- Carries a decoy's wing motor inside its thin plastic shell; the decoy works belly down.
- Datum: the motor's centre; y along its shaft, x forward, z toward the belly.
- Motor: 45 mm across, 70 mm between end faces, a 19 mm boss on each, M3 threads at x ±15.
- Shell: inner face at z 72.4, wall 2.8 mm. A belly panel lies in a recess on its outside, with M3 screws from outside at (-22,±17.5) and (-12,±12) and 3 mm locating pegs at (-19.5,±11). A holding screw at (-16,0) keeps the motor in while the panel is off.
- A battery box stands 27 mm behind the axis.
- With the motor on, it is lowered lengthwise through an opening 107 x 52 mm and turned inside. The motor's leads need an anchor.
- Loads: 8 N from the wings in any direction across the shaft, 0.23 N m at stall.
- Damp air. 20,000 a year.

A flat bridge with two folded cheeks is a natural stamping, and zinc-coated steel copes with damp.

The bridge lies flat against the shell, 26.5 mm wide, and stops just short of the battery box. The cheeks stand 70 mm apart inside and widen to 41 mm at the motor. Each ends in an open fork, 19.2 mm wide, so the motor slides in with its shaft fitted; screws at ±15 mm then lock it.

A fore-and-aft push of 8 N at 72.4 mm plus the stall torque gives 810 N mm, half to each cheek. That twists the bridge's ends: 3 x 405 / (26.5 x 2²) = 11 MPa. Strength would allow thinner sheet, but at 1 mm the bridge would twist eight times as far, so it is 2 mm.

A 12 mm window in each cheek gives a hold for lowering the unit, and a place to tie the leads. Five 4.2 mm holes take clinched nuts and a standoff, since the inside is out of reach; two 3.2 mm holes take the pegs.

The model, in FreeCAD:

```python
"""Motor bracket. A bridge on the inside of the belly with two forked cheeks that take the motor's bosses."""

import FreeCAD as App
import Part
from FreeCAD import Vector

M3_CLEAR = 3.4
AXIS_U, AXIS_W = 140, -81  # both wings turn about one line across the shoulders
WALL = 2.8  # blown wall, kept even by the parison's wall programme
PANEL_RIM = 4.4
BRACKET_SCREWS = [(118, -17.5), (118, 17.5), (128, -12), (128, 12)]  # into the motor bracket; they clamp the shell between the panel's feet and its steel
NOTCH_SCREW = (124, 0)  # into the bracket's pilot; it keeps the drive in the body while the panel is off
PANEL_PEGS = [(120.5, -11), (120.5, 11)]
PANEL_PEG = (3, 9.5)
PEG_PLAY = 0.2
GASKET_SQUEEZED = 1.4
LEDGE_W = -PANEL_RIM - GASKET_SQUEEZED  # floor of the body's recess
MOTOR_L = 70
MOTOR_BOSS_D = 19
MOTOR_SCREW_R = 15
BRACKET_T, BRACKET_R, BRIDGE_U, CHEEK_HALF, CHEEK_TOE, CHEEK_WINDOW = 2, 2, (113.5, 140), 20.5, 12, (129, -32, 12)
BRIDGE_W = LEDGE_W - WALL  # the bridge lies on the inside of the recess's floor, so that shell and panel carry the drive together
CHEEK_NECK, CHEEK_SHOULDER, CHEEK_R, BOSS_PLAY = 7, 14, 3, 0.2
CLINCH_HOLE = 4.2


def cheek_corners():
    top = BRIDGE_W - AXIS_W
    rear, front = (u - AXIS_U for u in BRIDGE_U)
    return [(front, top), (front, top - CHEEK_NECK), (CHEEK_HALF, CHEEK_SHOULDER), (CHEEK_HALF, -CHEEK_TOE), ((MOTOR_BOSS_D + BOSS_PLAY) / 2 + 1, -CHEEK_TOE),
            ((MOTOR_BOSS_D + BOSS_PLAY) / 2, 0), (-(MOTOR_BOSS_D + BOSS_PLAY) / 2, 0), (-(MOTOR_BOSS_D + BOSS_PLAY) / 2 - 1, -CHEEK_TOE),
            (-CHEEK_HALF, -CHEEK_TOE), (-CHEEK_HALF, CHEEK_SHOULDER), (rear, top - CHEEK_NECK), (rear, top)]


def rounded_bar(width, height, radius):
    """Bar along x with rounded long edges, centred 100 below the bridge's top."""
    bar = Part.makeBox(4 * CHEEK_HALF, width, height, Vector(-2 * CHEEK_HALF, -width / 2, top - 100 - height / 2))
    return bar.makeFillet(radius, [e for e in bar.Edges if e.BoundBox.XLength > CHEEK_HALF])


top, corners = BRIDGE_W - AXIS_W, cheek_corners()
window_u, window_w, window_d = CHEEK_WINDOW

# cheek profile, with the boss's seat as an arc between the fork's prongs
points = [Vector(x, -MOTOR_L, z) for x, z in corners]
edges = []
for a, b in zip(points, points[1:] + points[:1]):
    if a.z == 0 and b.z == 0:
        crown = Vector(0, -MOTOR_L, (MOTOR_BOSS_D + BOSS_PLAY) / 2)
        edges.append(Part.Arc(a, crown, b).toShape())
    else:
        edges.append(Part.LineSegment(a, b).toShape())
cheek = Part.Face(Part.Wire(edges)).extrude(Vector(0, 2 * MOTOR_L, 0))
cheek = cheek.makeFillet(CHEEK_R, [e for e in cheek.Edges if e.BoundBox.YLength > MOTOR_L
                                   and abs(e.CenterOfMass.z) > 1 and e.CenterOfMass.z < top - 1])

cheek_holes = [(-MOTOR_SCREW_R, 0, M3_CLEAR / 2), (MOTOR_SCREW_R, 0, M3_CLEAR / 2),
               (window_u - AXIS_U, window_w - AXIS_W, window_d / 2)]
cheek = cheek.cut([Part.makeCylinder(r, 2 * MOTOR_L + 2, Vector(x, -MOTOR_L - 1, z), Vector(0, 1, 0))
                   for x, z, r in cheek_holes])

# bent sheet: bridge and both cheeks
sheet = rounded_bar(MOTOR_L + 2 * BRACKET_T, 200, BRACKET_R + BRACKET_T)
sheet = sheet.cut(rounded_bar(MOTOR_L, 200 - 2 * BRACKET_T, BRACKET_R))
bracket = cheek.common(sheet)

bridge_holes = [(u, y, CLINCH_HOLE / 2) for u, y in (*BRACKET_SCREWS, NOTCH_SCREW)]
bridge_holes += [(u, y, (PANEL_PEG[0] + PEG_PLAY) / 2) for u, y in PANEL_PEGS]
bracket = bracket.cut([Part.makeCylinder(r, 2 * BRACKET_T, Vector(u - AXIS_U, y, top - 1.5 * BRACKET_T))
                       for u, y, r in bridge_holes])

result = bracket.removeSplitter()
Part.show(result)
```
